- Foot of a telescopic mast tube: it guides the tube inside an outer aluminium profile, and lands on a steel stop when the mast is pushed in.
- Inner tube: aluminium, 18 x 45 outside, wall 2.
- Channel round it: 19 x 46, anodised.
- With the mast fully in, the tube's end stands 3 above the flat steel stop.
- The tube must never rub on the channel near its foot, and should not rattle.
- With the mast fully out, a pull on the handle presses this foot fore or aft against the channel's narrow wall with 750 N.
- Moved by hand a few times a day over 400 mm, dry, with dust.
- It has to stay on the tube without screws, as there is no room for heads. 1,200 a year.

POM runs dry on anodised aluminium, and moulding gives the foot and its fastening in one piece.

The foot is 18.6 x 45.6 and 3 thick, the height left over the stop. It stands 0.3 proud of the tube all round and has 0.2 of play to the channel on each side, so the metal faces stay apart. Its lower edge is chamfered by 0.8 to enter the channel.

Nylon runs dry too, but wouldn't keep that play. In ordinary room air PA6 takes up nearly 3% of water and grows by about 0.7%, or 0.3 on the length of 45.6. That would leave 0.04 a side, and in damp air the foot would jam. POM grows by less than 0.1 here, which leaves over 0.15 a side.

At 750 N the narrow side bears on about 12.6 x 2.2 mm, or 27 MPa. POM takes that for a short pull.

A plug 14 long holds it. The tube is 14 x 41 inside, but an extruded tube's inside varies by about 0.2 either way. A plain plug, 0.08 over size, would be 0.12 loose in the widest tube and could drop off. So the plug is 13.7 x 41 at its root, and has two crush ribs on each wide side, near the corners, 14.5 across at the root and 13.7 at the tip. They enter the narrowest tube, at 13.8, and are still 0.3 tight in the widest, at 14.2. The plug tapers by half a degree, which brings the 41 down to 40.76 at the tip, so it also starts in a tube of 40.8. There it ends 0.2 tight, or 0.5%, which POM takes. In a tube of 41.2 a hard pull can shift it by 0.1, and the foot still stands 0.2 proud. It is cored out to walls of 2.0 to 2.5, which keeps thickness close to the foot's and avoids sink. The mould is gated in the middle of the foot's underside, and the stub is cut flush: on any of the four sides it would eat into the play of 0.2.

CAD program (FreeCAD, mm):

```python
"""Mast glide, moulded in POM. Its plug is pressed into the inner tube's lower end, which is z = 0; the stop is at z = -3."""

import math

import FreeCAD as App
import Part
from FreeCAD import Vector

SLIDER = (18, 45, 2)
SLIDER_Z = (303, 1127)
STUB_TOP = 300
GLIDE_PROUD, GLIDE_PLUG, GLIDE_WALL = 0.3, 14, 2  # the foot keeps the inner tube off the channel's walls
GLIDE_RIB, GLIDE_RIB_PITCH = (0.6, 0.2), (13.3, 37)  # crush ribs take up the tube's tolerance: radius at root and tip; their axes apart


def rounded_rectangle(width, length, radius, z):
    x, y = width / 2 - radius, length / 2 - radius
    r = radius
    up = Vector(0, 0, 1)
    return Part.Wire([
        Part.makeLine(Vector(x + r, -y, z), Vector(x + r, y, z)),
        Part.makeCircle(r, Vector(x, y, z), up, 0, 90),
        Part.makeLine(Vector(x, y + r, z), Vector(-x, y + r, z)),
        Part.makeCircle(r, Vector(-x, y, z), up, 90, 180),
        Part.makeLine(Vector(-x - r, y, z), Vector(-x - r, -y, z)),
        Part.makeCircle(r, Vector(-x, -y, z), up, 180, 270),
        Part.makeLine(Vector(-x, -y - r, z), Vector(x, -y - r, z)),
        Part.makeCircle(r, Vector(x, -y, z), up, 270, 360),
    ])


def rectangle(width, length, z):
    x, y = width / 2, length / 2
    return Part.makePolygon([Vector(-x, -y, z), Vector(x, -y, z), Vector(x, y, z), Vector(-x, y, z), Vector(-x, -y, z)])


# foot
stop = STUB_TOP - SLIDER_Z[0]
profile = rounded_rectangle(SLIDER[0] + 2 * GLIDE_PROUD, SLIDER[1] + 2 * GLIDE_PROUD, 3, stop)
foot = Part.Face(profile).extrude(Vector(0, 0, -stop))
foot = foot.makeChamfer(0.8, [e for e in foot.Edges if e.CenterOfMass.z < stop + 0.01])

# plug, with 0.5 degrees of draft
width, length = SLIDER[0] - 2 * SLIDER[2] - 0.3, SLIDER[1] - 2 * SLIDER[2]
draft = GLIDE_PLUG * math.tan(math.radians(0.5))
plug = Part.makeLoft([
    rounded_rectangle(width, length, 1.2, 0),
    rounded_rectangle(width - 2 * draft, length - 2 * draft, 1.2 - draft, GLIDE_PLUG),
], True, True)

ribs = [
    Part.makeCone(*GLIDE_RIB, GLIDE_PLUG, Vector(x * GLIDE_RIB_PITCH[0] / 2, y * GLIDE_RIB_PITCH[1] / 2, 0))
    for x in (-1, 1) for y in (-1, 1)
]
glide = foot.multiFuse([plug] + ribs).removeSplitter()

# pocket, with 1 degree of draft
width = SLIDER[0] - 2 * (SLIDER[2] + GLIDE_WALL) - 0.6
length = SLIDER[1] - 2 * (SLIDER[2] + GLIDE_WALL) - 0.6
draft = GLIDE_PLUG * math.tan(math.radians(1))
pocket = Part.makeLoft([
    rectangle(width - 2 * draft, length - 2 * draft, 0),
    rectangle(width, length, GLIDE_PLUG),
], True, True)

result = glide.cut(pocket)
Part.show(result)
```
